This pin is the hinge of one jaw in a hand crimping tool. The jaw is 14 mm thick and turns about 18° between two 6 mm plates whose outer faces are 26.1 mm apart; all three have 10 mm bores. The jaw pulls sideways with up to 33 kN, and the plates hold the pin at both ends. The bores are countersunk 0.6 mm at the outer faces. The pin must keep the stack together without clamping it, and go in from the front in one push. Expect grease, damp and grit, and 40,000 pieces a year.

Shear is mild: 33 kN over two sections of 78 mm² is 211 MPa. Bending governs. With the load spread evenly over jaw and plates, each half of 16.5 kN acts on a 6.55 mm arm, which gives about 1,100 MPa. So the pin is 42CrMo4, hardened to 50 HRC.

It is cold headed, and the shank is then ground to 9.97 mm for 0.03 mm of play. The 0.5 mm radius under the head lies in the plate's countersink. A 14.5 mm collar bears on the plate.

At the far end a rolled groove, 9 mm in diameter and 1.15 mm wide, takes a bought E-clip 1.1 mm thick. It starts 26.5 mm under the head, 0.4 mm beyond the stack, so nothing is clamped. Apart from the groove there is no undercut.

The model, in CadQuery:

```python
"""Jaw pin."""

import cadquery as cq

PIN_D = 10
PLAY = 0.03  # comes off each ground pin
END_PLAY = 0.1  # beside ground faces and shoulders
SHEET_PLAY = 0.4  # where sheet thickness or a fold sets the room
JAW_T = 14
STRAP_T = 6
PIN_ROOT = 0.5
PIN_COLLAR, PIN_HEAD, PIN_EDGE = (14.5, 1.2), (11.5, 2.4), 0.5
CLIP_GROOVE = 9
CLIP_T = 1.1
PIN_END = 2
STRAP_Z = JAW_T / 2 + END_PLAY / 2
STRAP_TOP_Z = STRAP_Z + STRAP_T
PIN_GRIP = 2 * STRAP_TOP_Z + SHEET_PLAY
GROOVE_W = CLIP_T + 0.05
PIN_TIP = -PIN_GRIP - GROOVE_W - PIN_END


def turned(profile):
    return cq.Workplane("XZ").polyline(profile).close().revolve(360, (0, 0), (0, 1))


def stepped_head(collar, head, edge):
    """Radius and height, from under the collar to the rim of the crown."""
    r, top = head[0] / 2, collar[1] + head[1]
    return [(collar[0] / 2, 0), (collar[0] / 2, collar[1] - 0.3), (collar[0] / 2 - 0.3, collar[1]), (r, collar[1]),
            (r, top - edge), (r - 0.3 * edge, top - 0.3 * edge), (r - edge, top)]


def pin_head():
    """Radius and height, from the root under the jaw pin's head to the middle of its crown."""
    r, head = (PIN_D - PLAY) / 2, stepped_head(PIN_COLLAR, PIN_HEAD, PIN_EDGE)
    return [(r + 0.3 * PIN_ROOT, -0.3 * PIN_ROOT), (r + PIN_ROOT, 0), *head, (0, head[-1][1])]


r, head = (PIN_D - PLAY) / 2, pin_head()
groove = (
    cq.Workplane("XY")
    .workplane(offset=-PIN_GRIP)
    .circle(PIN_D)
    .circle(CLIP_GROOVE / 2)
    .extrude(-GROOVE_W)
)

result = turned(
    [(0, PIN_TIP), (r - PIN_EDGE, PIN_TIP), (r, PIN_TIP + PIN_EDGE), (r, -PIN_ROOT), *head]
).cut(groove)
```
